A pallet truck's mast rolls 770 mm out between two legs. Each leg needs a track for two of its rollers; 400 tracks a year.

Datum: the leg plate's inner face, the rollers' axis height, and the rear roller's centre with the mast in.
- Rollers: Ø120 x 31 mm with 1 mm chamfers, centres at 0 and 340 mm. Their outer faces stand 18.9 mm from the leg plate. The plate that carries them is 56.9 mm from it.
- A shimmed side roller in each runs on the surface beyond the rollers' outer faces.
- The front roller presses down with 25 kN, the rear one up with 15 kN.
- The leg plate runs from -162 to +1,190 mm, and from 90 mm below the axis to 115 mm above. The track is welded to it.
- Ø30 end buffers on M10 screws must stop the rollers at both ends of travel.
- Dry indoor floor, some dust.

The rollers push both up and down, so the track needs two flanges, and a side roller needs a web. That is a mast channel. I take one 152.4 mm high with 15.9 mm walls in S355, sawn to 1,270 mm. Inside it is 120.65 mm high, so the roller has 0.65 mm of play, and the flanges cover its full width.

A 25 kN roller on 29 mm of flat presses with about 725 MPa. S355 shakes down at about 820 in line contact, so the rolled surface can serve as it is. If the load spreads over 100 mm of flange, the root bends at 110 MPa.

The buffers' M10 holes lie 42 mm below the axis. There a buffer meets the roller 62 mm from its centre, and each hole stays 17.9 mm from the rail's end. On the axis it would be 75 mm, and the threads would reach the rail's ends.

The model, in build123d:

```python
"""Reach rail.

x = 0 is the leg plate's inner face and z = 0 the rollers' axis. y = 0 is the rail's rear end,
80 mm behind the rear roller's centre with the mast in. LEG_END and REACH_ROLLERS count from 400 mm behind that centre.
"""

import math
from build123d import *

RAIL_W, RAIL_H, RAIL_T, RAIL_LENGTH = 114.3, 50.8, 15.875, 1270  # the masts' channel
REACH_RAIL_W = 152.4  # the legs' channel is wider, for larger rollers
REACH = 770
LEG_END = 1590
REACH_RAIL_Y = LEG_END - RAIL_LENGTH
ROLLER = (50, 82, 31)
BUFFER_D = 30
REACH_ROLLERS = (400, 740)
REACH_ROLLER, REACH_BUFFER_DROP = (ROLLER[0], 120, ROLLER[2]), 42  # each front roller bears 25 kN, which presses on its rail with 725 MPa
REACH_BUFFER_GAP = math.sqrt(((REACH_ROLLER[1] + BUFFER_D) / 2) ** 2 - REACH_BUFFER_DROP ** 2)
REACH_BUFFERS = (REACH_ROLLERS[0] - REACH_BUFFER_GAP, REACH_ROLLERS[1] + REACH + REACH_BUFFER_GAP)
AFT = (0, 1, 0)


def outline(corners):
    """A sketch through corners (u, v), rounded where one is (u, v, radius)."""
    with BuildSketch() as sketch:
        Polygon(*[c[:2] for c in corners], align=None)
        for corner in corners:
            if len(corner) > 2:
                fillet(sketch.vertices().sort_by_distance((*corner[:2], 0))[0], corner[2])
    return sketch.sketch


def on(plane, points):
    return [plane.location * Pos(p[0], p[1]) for p in points]


def holes(places, diameter, depth=None):
    with Locations(*places):
        Hole(diameter / 2, depth)


def channel(width=RAIL_W):
    """The rail's section: its back on u = 0, its flanges toward -u."""
    half, inside = width / 2, width / 2 - RAIL_T
    return outline([(0, -half), (0, half), (-RAIL_H, half), (-RAIL_H, inside), (-RAIL_T, inside), (-RAIL_T, -inside), (-RAIL_H, -inside), (-RAIL_H, -half)])


with BuildPart() as rail:
    extrude(Plane.XZ * channel(REACH_RAIL_W), RAIL_LENGTH, dir=AFT)
    holes(on(Plane.YZ, [(y - REACH_RAIL_Y, -REACH_BUFFER_DROP) for y in REACH_BUFFERS]), 10)

result = rail.part
```
